- End plate of a PCIe card: holds the card in the server, lets its cooling air out and surrounds two cable ports.
- Datum: x from the board's contact edge, y up from its parts face, z inward from the plate's outer face.
- PCIe standard: 0.86 mm sheet, y −2.8 to 15.62; foot 10.2 mm wide, tip at x −15.14; screw tab turned outward, underside at x 104.86, with a 4.42 mm open slot at z −5.08.
- Board: back face at y −1.57; 3.2 mm holes at x 9.5 and 63.4, z 9.4. M3 × 4 screws enter from the parts side. Nothing may stand over 2.67 mm behind the board.
- Port nose: 38.6 × 7.6 mm, centred at x 36.4, from y 0 up; a foam ring presses round it.
- Cables pull outward with 100 N; the chassis wall backs the plate.
- Air: 0.9 litres a second; no hole over 3 mm.
- 50,000 a year.

Sheet thickness and outline come from the standard, so the choice is how to hold the board and pass the air. The bracket is DC01 steel from a progressive die, nickel plated so that the foam meets a conducting face.

Two ears, 6.4 mm wide, bend inward under the board. Sheet of 0.86 mm holds less than two turns of M3. A collar drawn 1 mm down gives 3.7 turns and still ends 1.86 mm behind the board.

The window is 39.2 × 8.3 mm, which leaves 0.3 mm or more along the nose's sides and about 0.1 mm at its lower corners. Round it are 125 staggered holes of 1.6 mm, 251 mm² in all, so the air leaves at about 3.6 m/s.

A lip along the far edge, 3.6 mm deep and 5.6 mm beside most of the window, stiffens the plate where the window weakens it. Notches beside the ears and the lip keep those bends from tearing. How far the ears give under the cable pull remains to be tested.

CAD program (CadQuery, mm):

```python
"""Full-height bracket."""

import cadquery as cq

BOARD_T = 1.57
EAR_X = 7.5
EAR_YS = (9.5, 63.4)
CAGE_Y = 36.4
SHEET, BEND_R, FACE_X = 0.86, 0.5, -1.9
BRACKET_W, LOW = 18.42, -2.8
HIGH, MIDDLE = LOW + BRACKET_W, LOW + BRACKET_W / 2
FOOT_W, FOOT_L, FOOT_R = 10.2, 7.5, 1.9
RELIEF_W, RELIEF_FLARE, RELIEF_PAST, CORNER_R = 1.2, 0.9, 0.6, 0.4
EAR_W, EAR_H, M3, THREAD_COLLAR_H = 6.4, 12.6, 3, 1
WINDOW_W, WINDOW_LOW, WINDOW_HIGH, WINDOW_R, VENT_WEB = 39.2, -0.4, 7.9, 0.9, 0.6
SCREW_SLOT_W = 4.42
FULL_L, FULL_TAB_X, FULL_TAB_H, FULL_SCREW_H = 120, 104.86, 11.4, 5.08
FULL_JOG_X, FULL_JOG_HIGH, FULL_JOG_LOW = 97.6, 2.54, 3.17
FULL_NOTCH_Y, FULL_NOTCH_W, FULL_NOTCH_DEPTH = 3.3, 3.4, 4.1
FULL_LIP, FULL_LIP_H, FULL_HOOD, FULL_HOOD_H = (11.6, 80), 3.6, (22.5, 59.7), 5.6
FULL_VENT_D, FULL_VENT_FIRST, FULL_VENT_PITCH = 1.6, (-3.25, MIDDLE - 4.95), (1.775, 1.65)
FULL_VENT_COLUMNS, FULL_VENT_ROWS = [*range(41), *range(47, 59)], 7
EAR_ROOT, LIP_ROOT = -BOARD_T + BEND_R, HIGH - SHEET - BEND_R  # where the bends begin
RISE = SHEET + BEND_R  # from the outer face to the end of an inward bend


def rounded(corners):
    """A face through corners (x, y) or (x, y, radius)."""
    points = [corner[:2] for corner in corners]
    face = cq.Sketch().polygon([*points, points[0]])
    for x, y, *radius in corners:
        if radius:
            face.vertices(cq.NearestToPointSelector((x, y))).fillet(radius[0]).reset()
    return face


def bent_leg(root, outward, up, corners):
    """A square bend that starts at root, on the sheet's inner face, and the leg (along, height) beyond it."""
    root, outward, up = cq.Vector(*root), cq.Vector(*outward), cq.Vector(*up)
    along = outward.cross(up)
    sense = along.x + along.y
    start, end = sense * corners[0][0], sense * corners[-1][0]
    bend = (
        cq.Workplane(cq.Plane(root, along, outward * -1))
        .moveTo(start, 0)
        .rect(end - start, -SHEET, centered=False)
        .revolve(90, (0, BEND_R), (1, BEND_R))
    )
    leg = (
        cq.Workplane(cq.Plane(root + up * BEND_R + outward * RISE, along, outward * -1))
        .placeSketch(rounded([(sense * a, *rest) for a, *rest in corners]))
        .extrude(SHEET)
    )
    return bend.union(leg)


def relief(x, way, edge, root):
    """Corners of the notch that lies beside a bend at x, from the plate's edge to the bend."""
    floor = root + (RELIEF_PAST if root > edge else -RELIEF_PAST)
    return [(x + way * (RELIEF_W + RELIEF_FLARE), edge, 1), (x + way * RELIEF_W, floor, CORNER_R), (x, floor, CORNER_R), (x, root)]


def side_slot(edge, centre, height, width):
    """Corners of a round-ended slot that opens to a tab's side, from the bend toward the tip."""
    end, r = centre + width / 2, width / 2
    return [(edge, height - r, CORNER_R), (end, height - r, r - 0.05), (end, height + r, r - 0.05), (edge, height + r, CORNER_R)]


tip, tab_root, taper = FULL_TAB_X - FULL_L, FULL_TAB_X - BEND_R, (BRACKET_W - FOOT_W) / 2
low, high = LOW - FULL_JOG_LOW, HIGH - FULL_JOG_HIGH
lip = FULL_LIP
ears = [(y - EAR_W / 2, y + EAR_W / 2) for y in EAR_YS]

plate = [(tip, LOW + taper, FOOT_R), (tip + FOOT_L, LOW + taper, 1), (tip + FOOT_L + taper, LOW, 1)]
for a, b in ears:
    plate += [*relief(a, -1, LOW, EAR_ROOT), *relief(b, 1, LOW, EAR_ROOT)[::-1]]
plate += [(FULL_JOG_X, LOW, 1), (FULL_JOG_X + FULL_JOG_LOW, low, 1),
          (tab_root, low), (tab_root, high), (FULL_JOG_X + FULL_JOG_HIGH, high, 1), (FULL_JOG_X, HIGH, 1),
          *relief(lip[1], 1, HIGH, LIP_ROOT), *relief(lip[0], -1, HIGH, LIP_ROOT)[::-1],
          (tip + FOOT_L + taper, HIGH, 1), (tip + FOOT_L, HIGH - taper, 1), (tip, HIGH - taper, FOOT_R)]

top, r = FULL_TAB_H - BEND_R, FULL_NOTCH_W / 2
tab = [(low, 0), *side_slot(low, LOW, FULL_SCREW_H - BEND_R, SCREW_SLOT_W), (low, top, 1),
       (FULL_NOTCH_Y - r, top, CORNER_R), (FULL_NOTCH_Y - r, top - FULL_NOTCH_DEPTH, r - 0.05),
       (FULL_NOTCH_Y + r, top - FULL_NOTCH_DEPTH, r - 0.05), (FULL_NOTCH_Y + r, top, CORNER_R), (high, top, 1), (high, 0)]

h, hood = FULL_LIP_H - RISE, FULL_HOOD_H - RISE
lip_edge = [(lip[0], h, 1), (FULL_HOOD[0], h, CORNER_R), (FULL_HOOD[0], hood, 1),
            (FULL_HOOD[1], hood, 1), (FULL_HOOD[1], h, CORNER_R), (lip[1], h, 1)]

legs = [((0, LIP_ROOT, SHEET), (0, 1, 0), (0, 0, 1), [(lip[0], 0), *lip_edge, (lip[1], 0)]),
        *[((0, EAR_ROOT, SHEET), (0, -1, 0), (0, 0, 1), [(a, 0), (a, EAR_H - RISE, 2), (b, EAR_H - RISE, 2), (b, 0)]) for a, b in ears],
        ((tab_root, 0, 0), (1, 0, 0), (0, 0, -1), tab)]

d, first, pitch = FULL_VENT_D, FULL_VENT_FIRST, FULL_VENT_PITCH
grid = [(c, row) for c in FULL_VENT_COLUMNS for row in range(FULL_VENT_ROWS) if (c + row) % 2]
vents = [(first[0] + c * pitch[0], first[1] + row * pitch[1]) for c, row in grid]
vents = [(x, y) for x, y in vents if abs(x - CAGE_Y) > WINDOW_W / 2 + VENT_WEB + d / 2 or y > WINDOW_HIGH + d / 2]

WINDOW = [(CAGE_Y + side * WINDOW_W / 2, y, WINDOW_R)
          for side, y in ((-1, WINDOW_LOW), (1, WINDOW_LOW), (1, WINDOW_HIGH), (-1, WINDOW_HIGH))]

window = cq.Workplane("XY").placeSketch(rounded(WINDOW)).extrude(SHEET)
bracket = (
    cq.Workplane("XY")
    .placeSketch(rounded(plate))
    .extrude(SHEET)
    .cut(window)
    .pushPoints(vents)
    .circle(d / 2)
    .cutThruAll()
)
for leg in legs:
    bracket = bracket.union(bent_leg(*leg))

# collars, 3.7 turns of M3
screws = cq.Workplane("XZ", origin=(0, -BOARD_T, 0)).pushPoints([(y, EAR_X - FACE_X) for y in EAR_YS])
bracket = bracket.union(screws.circle((M3 + SHEET) / 2).extrude(SHEET + THREAD_COLLAR_H))
bracket = bracket.cut(screws.circle(M3 / 2).extrude(SHEET + THREAD_COLLAR_H))

result = bracket
```
